- Holds up the pivot of a hand pump's lever, above the pump's body. Heights are measured down from the pivot pin's centre.
- Pin: 9.4 mm, level, turning through 60°.
- Lever: two flat pads, 12 mm apart, which the post must guide sideways; 18 mm free around the pin's centre.
- Body: an aluminium face at 122.7 mm, with a vertical 1/2-13 thread 26 mm deep in a 32 mm hole. A locknut 11.1 mm high sits on the face.
- The pivot's height must be adjustable, to centre the stroke.
- Worst loads at the pin: 2,200 N upwards with 160 N sideways, or 1,500 N downwards with 200 N sideways.
- Outdoors, in rain and splashes. 1,000 a year.

An eyebolt does it all in one piece: the eye takes the pin and the thread sets the height. Each half turn moves the pivot by 1 mm, and the locknut holds it.

The wire is 11.5 mm thick. It stands between the 12 mm pads with 0.25 mm to each side, so the eye itself guides the lever. The bore is 9.7 mm, and the eye is 32.7 mm across.

The eye is bent, not welded, so under the upward pull its open side carries nothing and the wire sees bending: 2,200 × 10.6/149 = 157 MPa, and more inside the tight curve. Pressed downwards, the pin wedges between the neck and the wire's open end, which takes up to 930 N: 930 × 10.6/149 = 66 MPa, so the upward pull is the worse for the eye. I therefore use bolt steel 23MnB4, bent soft, then hardened and tempered, and zinc plated against rain.

From pin to end it is 144 mm, which puts 21 mm of thread into the body. The 43 mm thread leaves room for the nut and for adjustment.

The part in CadQuery (millimetres):

```python
"""Fulcrum post."""

from math import cos, radians, sin
import cadquery as cq

UNC_1_2 = (12.7, 25.4 / 13)
EYE_D, EYE_NECK, EYE_WRAP = 9.7, 60, 278
POST_WIRE, POST_L, POST_THREAD_L = 11.5, 144, 43


def eye_bend(wire):
    """The eye's centre-line radius, and how far below its centre the straight shank ends."""
    radius = (EYE_D + wire) / 2
    return radius, 2 * radius * sin(radians(EYE_NECK))


wire = POST_WIRE
length = POST_L
thread = UNC_1_2
thread_l = POST_THREAD_L

radius, neck = eye_bend(wire)
eye_end = radians(EYE_WRAP - EYE_NECK)
path = (
    cq.Workplane("XY")
    .moveTo(0, -length)
    .lineTo(0, -neck)
    .tangentArcPoint(
        (radius * cos(radians(EYE_NECK)), -radius * sin(radians(EYE_NECK))),
        relative=False,
    )
    .tangentArcPoint((radius * cos(eye_end), radius * sin(eye_end)), relative=False)
)

shank_end = cq.Workplane("XZ", origin=(0, -length, 0))
bolt = shank_end.circle(wire / 2).sweep(path)
bolt = bolt.union(
    cq.Workplane("XZ", origin=(0, -length, 0)).circle(thread[0] / 2).extrude(-thread_l)
)

result = bolt
```
